Six leads leave a motor through its sheet-steel rear cap. They must not chafe, and picking the motor up by them (7 N) must not hang on the soldered joints alone. Datum: the cap's outer face, with z into the motor.

- Cap: 1.2 thick, with a notch 16.5 wide, open to the edge. The notch's inner side is 11 mm from the motor's axis, with R2 corners. The cap sits in a 40.2 mm seat; the can's bore inside it is 39.6 mm.
- Leads: in a straight row 13 mm from the axis, 2.5 apart. Diameters in order: 1.3, 1.3, 1.6, 1.6, 1.3, 1.3.
- The leads' connector, 15.5 × 3.2, ends at z = 5.7, and can push against this part.
- The part is already on the leads when the cap is lowered over it from outside.
- Indoors, up to about 100 °C; 50,000 a year.

A pull should have the cap to end in, should the solder give. So the grommet has a foot that reaches up to the connector at z = 5.7, and a lip, 1.2 thick and reaching 1 mm past the notch's edges, that bears on the inside of the cap. The soldered joints are far stiffer than rubber, so they still take most of a pull first. If they give, the connector pushes the foot, and the lip stops it: on about 37 mm² of rubber, 4.5 mm high and of 5 MPa, 7 N takes 7 × 4.5 / (37 × 5) = 0.17 mm of squeeze. The foot stands over the open notch, so the lip shears as well: over its 1 mm of reach, on about 19 mm of edge round the foot, 1.2 thick and of 1.7 MPa in shear, it gives 7 × 1 / (19 × 1.2 × 1.7) = 0.18 mm. Together that is about 0.35 mm. The stator stack's 0.25 mm of tolerance can leave a gap to close before that.

NBR rubber is soft enough to seal the notch by squeeze alone. The waist is as thick as the sheet and 0.15 mm oversize a side. Behind it a 1 mm nose, tapered 25°, guides the cap down over the rubber.

Each lead has its own hole, 0.2 mm smaller than the lead through waist and nose, so it is gripped there. Through the foot the hole widens into a funnel, 0.2 mm over the lead at the connector, which helps in threading six leads.

Waist and lip are cut to the round of the cap's seat and the can's bore. The mould parts under the lip.

CAD program (CadQuery, mm):

```python
"""Grommet. It comes on the harness, with its foot on the connector. Its waist fills the cap's notch from z = 0, and its lip stops the connector if a pull on the leads breaks the solder."""

import cadquery as cq

BODY_D = 42
CAN_L = 60
SHEET = 1.2
CAN_BORE = BODY_D - 2 * SHEET
CAP_D = 40.2
CAP_SEAT = 2.4
LAMINATIONS = 56
LAMINATION_T = 0.5
STACK_L = LAMINATIONS * LAMINATION_T  # the die stacks to this height within 0.25
DRAFT = 0.6
BOARD_POST_H = 7.5
BOARD_T = 1.6
LEAD_ROW_Y = -13
LEAD_PITCH = 2.5
LEADS = (("white", 1.3), ("blue", 1.3), ("red", 1.6), ("black", 1.6), ("green", 1.3), ("yellow", 1.3))  # 20 AWG supply, 26 AWG signals
LEAD_X = [(len(LEADS) - 1 - 2 * k) * LEAD_PITCH / 2 for k in range(len(LEADS))]
HOUSING_H = 5.5
GROMMET_L, GROMMET_W, GROMMET_LIP, GROMMET_LIP_T, GROMMET_NOSE, GROMMET_TAPER = 16.5, 4, 1, 1.2, 1, 25
GROMMET_SQUEEZE, LEAD_GRIP = 0.15, 0.2  # a side in the cap's notch; off each lead's diameter
Z_STACK = -10.5
Z_STACK_END = Z_STACK - STACK_L
Z_BOARD = Z_STACK_END - BOARD_POST_H
Z_CAP = CAP_SEAT - CAN_L
Z_HOUSING = Z_BOARD - BOARD_T - HOUSING_H  # where the leads leave their connector
GROMMET_H = Z_HOUSING - Z_CAP + SHEET


def lead_notch(more=0):
    """The notch for the grommet, open to the cap's edge and larger all round by more."""
    top = LEAD_ROW_Y + GROMMET_W / 2 + more
    return (
        cq.Sketch()
        .push([(0, top - BODY_D / 4)])
        .rect(GROMMET_L + 2 * more, BODY_D / 2)
        .reset()
        .vertices()
        .fillet(GROMMET_W / 2 + more)
        .reset()
    )


def lead_way(x, d):
    """One of the grommet's six holes: a funnel through the foot, which grips its lead in the waist and nose."""
    r0, r1 = (d - LEAD_GRIP) / 2, (d + LEAD_GRIP) / 2
    return (
        cq.Workplane("XZ", origin=(x, LEAD_ROW_Y, 0))
        .polyline([(0, -GROMMET_NOSE), (r0, -GROMMET_NOSE), (r0, SHEET), (r1, GROMMET_H), (0, GROMMET_H)])
        .close()
        .revolve(360, (0, 0), (0, 1))
    )


waist = lead_notch(GROMMET_SQUEEZE).circle(CAP_D / 2, mode="i").reset()
lip = lead_notch(GROMMET_LIP).circle(CAN_BORE / 2, mode="i").reset()
nose = cq.Workplane("XY").placeSketch(waist).extrude(-GROMMET_NOSE, taper=GROMMET_TAPER)
foot = (
    cq.Workplane("XY", origin=(0, LEAD_ROW_Y, SHEET))
    .slot2D(GROMMET_L, GROMMET_W)
    .extrude(GROMMET_H - SHEET, taper=DRAFT)
)

grommet = (
    cq.Workplane("XY")
    .placeSketch(waist)
    .extrude(SHEET)
    .union(nose)
    .union(cq.Workplane("XY", origin=(0, 0, SHEET)).placeSketch(lip).extrude(GROMMET_LIP_T))
    .union(foot)
)
for x, (_, d) in zip(LEAD_X, LEADS):
    grommet = grommet.cut(lead_way(x, d))

result = grommet
```
